Inside the tail of a charging connector, a pull of 200 N on the cable must reach the handle and not the crimps. This part is the fixed half of the cable clamp.

Datum: the handle's end face on the cable's axis, z outward.

- Cable: 17 mm jacket, running along the axis.
- Moving clamp half: 9 mm wide, centred at z -7.5, on the +y side. It is drawn down by two 3.5 x 19 mm tapping screws along y at x ±12.5, whose heads sit at y 8.5, with its underside at y 2.5 and a bore of 15.5 mm.
- Handle: 44 mm bore at the end. Three bosses, 5.4 mm wide and flush with the end, reach in from the wall at (0, 21) and (±14.8, -14.8), each with a 1.6 mm rib that runs on along y, to y 16.3 and -10.1. Bosses and ribs are 13 mm deep.
- End cap: closes the tail, with its inner face 1.2 mm outside the datum over a soft rubber flange.
- The part goes in from the tail, already clamped to the cable.
- 20,000 a year.

The saddle passes the pull from jacket to end cap and must not creep under screw load, so it is glass-filled nylon, injection moulded.

A disc, 42.8 mm across and 2.5 mm thick, sits inside the tail with an 18 mm hole for the cable. Three notches clear the handle's bosses and stop the saddle turning.

Beside each notch a 4 mm peg stands 1.2 mm proud and overhangs the notch slightly. It is caught between the rib below and the cap above, so the saddle can move neither way and the rubber flange is not squeezed further. The notch leaves about 8.3 mm² of peg root: the upper peg takes the most, about 75 N, and 75 / 8.3 = 9 MPa, which is low. The disc works harder: that peg stands 18 mm from the trough's edge, where 25 mm of disc is left beside the cable's hole. 75 × 18 / (25 × 2.5² / 6) = 52 MPa, about half of what the nylon bears when damp.

The trough behind the disc has a 15.5 mm bore, so it bites 0.75 mm into the jacket. It ends 2.5 mm below the axis, which leaves a 5 mm gap to the moving half. The screws' tips pass the lower bosses, so only about 2 mm of it can be used. One slide with two pins cores the 2.9 mm screw holes, square to the cable.

The part in build123d (millimetres):

```python
"""Clamp saddle."""

from math import copysign, cos, radians, sin, tan
from build123d import *

WALL = 3
THIN = 2.5
DRAFT = 1
FINE_DRAFT = 0.6
PILOT = 2.9
BOSS = 7.5
SMALL_BOSS = 6
SQUEEZE = 0.2
CLAMP_X = 12.5
CLAMP_BORE = 15.5
CLAMP_GAP = 5
CAP_R = 25
CAP_SCREW_R = 21
CAP_SCREW_ANGLES = (90, 225, 315)
CAP_SCREWS = [(CAP_SCREW_R * cos(radians(a)), CAP_SCREW_R * sin(radians(a))) for a in CAP_SCREW_ANGLES]
BOOT_FLANGE_T = 1.5
SADDLE_Z = -7.5
SADDLE_PEGS, PEG_D = [(x, y - copysign(5.5, y)) for x, y in CAP_SCREWS], 4
CABLE_D = 17
UP = Rot(-90, 0, 0)
ON_BASE = (Align.CENTER, Align.CENTER, Align.MIN)
CUT = Mode.SUBTRACT


def prism(sketch, z0, z1, taper=0, mode=Mode.ADD, end_r=0):
    """Extrudes a sketch from z0 to z1, narrowing by the draft; end_r rounds its far end."""
    with BuildPart() as block:
        extrude(sketch.moved(Pos(0, 0, z0)).faces(), z1 - z0, dir=(0, 0, 1))
        if taper:
            draft(block.faces().filter_by(Axis.Z, reverse=True), Plane((0, 0, z0), z_dir=(0, 0, z1 - z0)), taper)
        if end_r:
            fillet(level(block, z1).edges(), end_r)
    add(block.part, mode=mode)


def level(piece, z):
    """The largest flat face at a height."""
    return piece.faces().filter_by(Plane.XY).filter_by_position(Axis.Z, z - 0.01, z + 0.01).sort_by(SortBy.AREA)[-1]


def posts(places, d, root, tip, draft=DRAFT, mode=Mode.ADD):
    """Drafted round bosses, d across at the tip."""
    with Locations(*places), Locations(Pos(0, 0, root) * Rot(180 * (tip < root), 0, 0)):
        Cone(d / 2 + abs(tip - root) * tan(radians(draft)), d / 2, abs(tip - root), align=ON_BASE, mode=mode)


def holes(places, d, z0, z1):
    with Locations(*places), Locations((0, 0, (z0 + z1) / 2)):
        Cylinder(d / 2, abs(z1 - z0), mode=CUT)


def annulus(inner, outer):
    with BuildSketch() as ring:
        Circle(outer)
        if inner:
            Circle(inner, mode=CUT)
    return ring.sketch


def oblong(w, h, r=0, at=(0, 0)):
    with BuildSketch() as shape, Locations(at):
        RectangleRounded(w, h, r) if r else Rectangle(w, h)
    return shape.sketch


CLAMP_SCREWS = [(-CLAMP_X, 0), (CLAMP_X, 0)]
PLUG_CLAMP = Pos(0, 0, SADDLE_Z) * UP

with BuildPart() as saddle:
    prism(annulus(0, CAP_R - WALL - 0.6), 0, -THIN, DRAFT)  # clears the handle's flare
    posts(SADDLE_PEGS, PEG_D, 0, BOOT_FLANGE_T * (1 - SQUEEZE))  # trapped between the handle's bosses and the cap
    with BuildSketch(mode=Mode.PRIVATE) as seat:
        Circle(CLAMP_BORE / 2 + THIN)
        add(oblong(2 * CLAMP_X + BOSS, 19, 1))
        split(bisect_by=Plane.XZ.offset(CLAMP_GAP / 2))
        Circle(CLAMP_BORE / 2, mode=CUT)
    prism(seat.sketch, -THIN, SADDLE_Z - BOSS / 2, FINE_DRAFT)
    holes([(0, 0)], CABLE_D + 1, -THIN, 0)
    posts([(x, -5.5) for x, _ in CLAMP_SCREWS], 4, 0, -3.5, mode=CUT)
    holes([PLUG_CLAMP * Pos(p) for p in CLAMP_SCREWS], PILOT, -10, 0)
    for x, y in CAP_SCREWS:  # keyed by the handle's bosses
        prism(oblong(SMALL_BOSS, 12, 2, (x, y + copysign(1, y))), 0, -THIN, mode=CUT)

result = saddle.part
```
